While a panel's cable cover is off, its switch must stay earthed. Design the latch that sees to this without a spring; 1,200 a year, for damp rooms.

It rocks on an 8.3 mm hole in a 2 mm sill. From that hole x runs right and z up; y runs back from the cover's face, and the sill's front is at y 23.

- The switch's finger, y 10 to 14, lower edge z 13, stands at x 54 to 74 when earthed. To leave earth it moves left.
- With the cover on, its top flange comes down to z 9 as far as x 51. The finger must then pass freely.
- With the cover off, the latch must block the finger.
- Load: an operator with 250 N on a 300 mm handle, less the drive's spring, pushes the finger left with (75 - 27) N m / 15 mm = 3.2 kN.

Weight alone has to lift the nose, so the latch is a rocker with a heavy tail, 85 mm long. The tail, with its thicker part, outweighs the nose by about (0.15 × 43 + 0.037 × 25 - 0.08 × 28) × 9.81 = 50 N mm, far more than the stud's friction. I cast it in steel with its stud in one piece; the stud's end is riveted over behind the sill. Zinc protects it.

The cover's flange holds the nose at z 9, 4 mm under the finger. With the cover off, the nose rises 16.5° until a ledge in front of it meets the finger from below. The nose's end is an arc of 53 mm about the stud. The finger therefore pushes straight at the stud and can't turn the latch away.

The nose is 10 mm thick and covers the finger's full 4 mm. The push acts 11 mm ahead of the sill. Taken by the 8 mm stud alone, that is 3,200 × 11 / 50 = 700 MPa, too much. Its shoulder on the sill can't share enough of it: shoulder and riveted head grip the sill over 7 + 6 = 13 mm at most, so each bears 3,200 × 11 / 13 = 2.7 kN, and the head's force still bends the stud with 2,700 × 6 / 50 = 320 MPa. Plain cast steel yields at about 240 MPa.

So the tail is 4.9 mm thicker toward the sill, flush with the shoulder at y 22.9, from the stud to x -45. With the nose up, this part's upper corner still lies 3 mm above the sill's lower edge, at z -9; further out it would drop below that edge and could catch there. The tail leans on the sill with 3,200 × 11 / 45 = 780 N. The riveted head holds against that: it pulls the stud with 780 / 50 = 16 MPa and bends it with at most 780 × 6 / 50 = 94 MPa. With the shear, 3,200 / 50 = 64 MPa, that makes √((94 + 16)² + 3 × 64²) = 156 MPa, which cast steel bears. Whether the sill's edge bears the 780 N is to be tested.

The part in FreeCAD (millimetres):

```python
"""Cover latch. Rocks on its stud in the sill. The cover's top flange holds its nose down; with the cover off, its heavy tail lifts the nose into the path
of the slide's finger, until the ledge meets that finger. The switch then stays earthed"""

import math
import FreeCAD as App
import Part
from FreeCAD import Vector

SHEET = 2  # frame and covers; every sheet is bent at an inside radius of one thickness
FRAME_Y = 25
CABLE_COVER_Z = (5, 660)
FINGER_Z = CABLE_COVER_Z[1] + 2
COVER_LATCH, LATCH_REACH, LATCH_TILT, LATCH_STUD = (75, 649), 53, 16.5, 8
BOLT_U = 139
SHUTTER_Y = 10
TAIL_LEAN = 45  # from the stud to where the tail leans on the sill


def round_corners(plate, radius, *places):
    """Fillets the plate's edges along y at the places (u, z)."""
    y = plate.BoundBox.Center.y
    corners = [Vector(u, y, z) for u, z in places]
    edges = [e for e in plate.Edges if any(e.CenterOfMass.distanceToPoint(c) < 0.001 for c in corners)]
    return plate.makeFillet(radius, edges)


top, tip, tilt = CABLE_COVER_Z[1] - SHEET - COVER_LATCH[1], BOLT_U - COVER_LATCH[0], math.radians(LATCH_TILT)
ledge = (FINGER_Z - COVER_LATCH[1] - tip * math.sin(tilt)) / math.cos(tilt)
shoulder, behind, d = FRAME_Y - SHEET - 0.1, FRAME_Y + 0.1, LATCH_STUD
y0, y1 = SHUTTER_Y - 2, SHUTTER_Y + 8

# The plate, with the nose's end curved about the stud
nose_top = math.sqrt(LATCH_REACH**2 - top**2)
nose_ledge = math.sqrt(LATCH_REACH**2 - ledge**2)
points = [(nose_top, top), (0, top), (-85, top - 3), (-85, -16), (-20, -16), (0, -10), (tip, -10), (tip, ledge), (nose_ledge, ledge)]
points = [Vector(u, y0, z) for u, z in points]
edges = [Part.makeLine(a, b) for a, b in zip(points, points[1:])]
edges.append(Part.Arc(points[-1], Vector(LATCH_REACH, y0, 0), points[0]).toShape())
plate = Part.Face(Part.Wire(edges)).extrude(Vector(0, y1 - y0, 0))
plate = round_corners(plate, 4, (-85, top - 3), (-85, -16), (-20, -16), (0, -10))
plate = round_corners(plate, 2, (tip, -10))

# The tail's thicker part, flush with the stud's shoulder; it leans on the sill when the finger pushes
tail = plate.copy()
tail.translate(Vector(0, shoulder - y1, 0))
tail = tail.common(Part.makeBox(TAIL_LEAN, y1 - y0, 40, Vector(-TAIL_LEAN, y1, -20)))

# The stud, with a chamfered foot and a riveted head
along = Vector(0, 1, 0)
stud = [
    Part.makeCone(7.5, 7, 0.5, Vector(0, y1, 0), along),
    Part.makeCylinder(7, shoulder - y1 - 0.5, Vector(0, y1 + 0.5, 0), along),
    Part.makeCylinder(d / 2, behind - shoulder, Vector(0, shoulder, 0), along),
    Part.makeCylinder(0.75 * d, 1, Vector(0, behind, 0), along),
    Part.makeCone(0.75 * d, 0.75 * d - 1, 1, Vector(0, behind + 1, 0), along),
]

result = plate.multiFuse([tail, *stud]).removeSplitter()
Part.show(result)
```
